Please design the seal under a motor's connector box, to IP65. The box is screwed to a flat, milled panel on the motor's frame, and the leads pass through the joint.

The box's foot has a bare metal seat, 36 × 23.5 mm with 2 mm corner radii, that must touch the panel to earth the box. Around this seat runs a groove 3 mm wide and 1.2 mm deep, open towards the panel; take the seat's centre as your datum. Two M4 screws inside the seat pull the joint closed.

It sees occasional oil mist and up to about 100 °C. The joint is opened rarely. 3,000 a year.

Metal meets metal on the seat, so the groove's 1.2 mm depth fixes the squeezed height. I choose 1.5 mm sheet: it is compressed by a fifth, enough to seal without depending on how hard the screws are tightened.

Rubber changes shape but not volume, so the band must not fill the groove. At 2 mm wide its section is 2 × 1.5 = 3.0 mm², against 3 × 1.2 = 3.6 in the groove. It can spread and the seat still closes.

The inner edge is 36 × 23.5 mm, the same as the seat, so the gasket locates itself round it during assembly. The outside comes to 40 × 27.5 mm. A flat ring like this is die-cut from sheet and needs no mould. NBR withstands the oil mist.

The part in CadQuery (millimetres):

```python
"""Box gasket; the seat's centre lies at x = 0, y = 3.25, as the origin is the connector box's centre."""

import cadquery as cq

GASKET_T = 1.5
ISLAND_W, ISLAND_H, ISLAND_Y, ISLAND_R = 36, 23.5, 3.25, 2  # the foot's bare metal seat round window and screws
BOX_GASKET_W = 2


def island_plate(width):
    """A rounded plate over the box's seat, wider by width all round."""
    return (
        cq.Workplane("XY")
        .center(0, ISLAND_Y)
        .rect(ISLAND_W + 2 * width, ISLAND_H + 2 * width)
        .extrude(GASKET_T)
        .edges("|Z")
        .fillet(ISLAND_R + width)
    )


gasket = island_plate(BOX_GASKET_W).cut(island_plate(0))

result = gasket
```
